Hire customers change the pack of a small drone by feel, through its open nose. Each pack lives in its own carrier, which must plug itself in.

Datum: x aft from the pack bay's rear end, z up from the pack's underside, y to the right.

- Pack: 60 x 30 x 23, sometimes 1.5 longer, 75 g, with a short lead to an XT30 plug of 10.2 x 5.2, 7 long. Halfway along, each of its narrow sides has an upright groove, 1.4 wide and 0.5 deep.
- Rails: tops at z -0.8, outside y ±10.7. Side walls 31.2 apart, with notches open forward at z 1.85 to 4.15, which end at x -58.5.
- A sprung barb, 11 wide, rises to z 0 at x -67. A fingertip must press it down and draw the pack out.
- Fixed socket: face at x 13.5, y 9, z 6.1. About 20 N to plug in.
- Fixed bar above: underside z 9.7, x 1 to 5.
- 120 a year; daily use.

A tray with a finger ring, side wings and a plug bracket, all in light walls, suits PA12 powder printing.

The floor is 0.8 mm with two long windows, and 30.6 wide, so it has 0.3 mm a side between the walls. There is 62.5 mm between the end walls, which takes the longer packs; the pack is taped against the front one.

The ring in front has a 14 mm square hole for a fingertip. The same finger presses the barb below it and pulls. A tooth at the hole's rear edge, 1.2 mm deep, is what the barb holds.

Pulling on the ring while the plug resists with 20 N would tip the sled. Wings at the front run in the wall notches and hold that end down. At the back, the plug bracket's cheeks pass 0.2 mm under the fixed bar, which holds the rear down. Keys in the bracket fit the plug's side grooves and fix it lengthwise. Its seat is open upward, so the plug is set in silicone, which keeps it down.

CAD program (CadQuery, mm):

```python
"""Battery sled. Each pack is taped into one, against the front wall, and its leads are cut to length. Its plug meets the socket as it slides home; a fingertip in its ring presses the latch down and draws it out."""

import cadquery as cq

WALL = 0.8
FRAME_IN = 16.5
BAR = 4  # the fixed bar above the bracket is 4 square
BATTERY = (60, 30, 23)
PACK_ROOM = 2.5  # behind the pack's sealed end: packs are sold up to 1.5 longer
SLED_FRONT = -BATTERY[0] - PACK_ROOM - WALL
TRAY_BAR = (3, 11.7)
SLED_W, SLED_WALL, SLED_WING = 30.6, 12, (SLED_FRONT, -59.5, 2, 4)  # the wings hold its front down: from, to, low, high
PULL_RING, PULL_HOLE = (-82, 19, 1.6, 4.5), (-66, 14)  # its end, width, thickness and lip; the hole's rear edge and size
LATCH = (-77, 11, 2.2)
BARB = 1.2
XT30, XT30_PLUG, XT30_AT, XT30_GROOVE = (9.5, 10.2, 5.2), 7, (13.5, 9, 6.1), (1.4, 0.5)  # the socket's size; the plug's length; where the two meet; their side grooves, wide and deep
PLUG_CHEEK = (8, 0.2)


def across(points, y0, y1):
    """Extrudes an outline drawn on the XZ plane from y0 to y1."""
    return cq.Workplane("XZ", origin=(0, y0, 0)).polyline(points).close().extrude(y0 - y1)


def connector_seat(middle, length, way):
    """The room for one half of the pack's connector, open upward (1) or downward (-1), less a key for each of its grooves."""
    _, y, z = XT30_AT
    centre = (middle, y, z + 2 * way)
    side = XT30[1] / 2 + 0.1
    keys = (
        cq.Workplane("XY", origin=centre)
        .pushPoints([(0, -side), (0, side)])
        .box(XT30_GROOVE[0] - 0.2, 2 * XT30_GROOVE[1], XT30[2] + 4)
    )
    return cq.Workplane("XY", origin=centre).box(length, XT30[1] + 0.2, XT30[2] + 4).cut(keys)


long, half = BATTERY[0] + PACK_ROOM, SLED_W / 2
(end, ring_w, ring_t, lip), (edge, hole), (front, wing, wing_low, wing_high) = PULL_RING, PULL_HOLE, SLED_WING
x, y, z = XT30_AT

windows = (
    cq.Workplane("XY")
    .pushPoints([(-long / 2, s * 7.6) for s in (1, -1)])
    .rect(long - 8, 8.4)
    .extrude(-WALL)
    .edges("|Z")
    .fillet(3)
)
sled = (
    cq.Workplane("XY", origin=((front + WALL) / 2, 0, 0))
    .rect(WALL - front, SLED_W)
    .extrude(-WALL)
    .edges("|Z and >X")
    .chamfer(0.7)
    .cut(windows)
)
sled = sled.union(across([(front, 0), (-long, 0), (-long, SLED_WALL), (front, SLED_WALL)], -half, half))
sled = sled.union(across([(0, 0), (WALL, 0), (WALL, SLED_WALL), (0, SLED_WALL)], 0.7 - half, half - 0.7))
for s in (1, -1):
    sled = (
        sled
        .union(across([(front - 1.4, wing_low), (wing, wing_low), (wing, wing_high), (front - 1.4, wing_high)], s * (half - 0.2), s * (FRAME_IN - 0.1)))
        .union(across([(front, 0), (front, 2 * wing_high), (front - 1.4, wing_high), (front - 1.4, wing_low)], s * (half - 3), s * half))  # the wing's root
        .union(across([(front, 0), (front, SLED_WALL - 2), (edge - 3, 0)], s * (ring_w / 2 - WALL), s * ring_w / 2))
    )

ring_hole = (
    cq.Workplane("XY", origin=(edge - hole / 2, 0, -WALL))
    .rect(hole, hole)
    .extrude(ring_t)
    .edges("|Z")
    .fillet(1.4)
)
ring = (
    cq.Workplane("XY", origin=((end + front) / 2, 0, -WALL))
    .rect(front - end, ring_w)
    .extrude(ring_t)
    .edges("|Z and <X")
    .fillet(4)
    .cut(ring_hole)
)
sled = sled.union(ring)
sled = sled.union(across([(edge, 0), (edge, -BARB), (edge + 1, -BARB), (front, -WALL), (front, 0)], -LATCH[1] / 2, LATCH[1] / 2))  # the tooth that the barb holds
sled = sled.union(across([(end, 0), (edge - hole, 0), (edge - hole, lip), (end + 0.8, lip)], 4 - ring_w / 2, ring_w / 2 - 4))

cheek = TRAY_BAR[1] - BAR / 2 - PLUG_CHEEK[1]  # the fixed bar holds the plug's bracket down while the sled is drawn out
bracket = across(
    [(0, -WALL), (WALL, -WALL), (x - 0.2, z - XT30[2] / 2 - WALL), (x - 0.2, z + XT30[2] / 2), (PLUG_CHEEK[0], cheek), (0, cheek)],
    y - XT30[1] / 2 - 0.9,
    y + XT30[1] / 2 + 0.9,
)
sled = sled.union(bracket).cut(connector_seat(x - XT30_PLUG / 2, 2 * x - XT30_PLUG + 1, 1))

result = sled
```
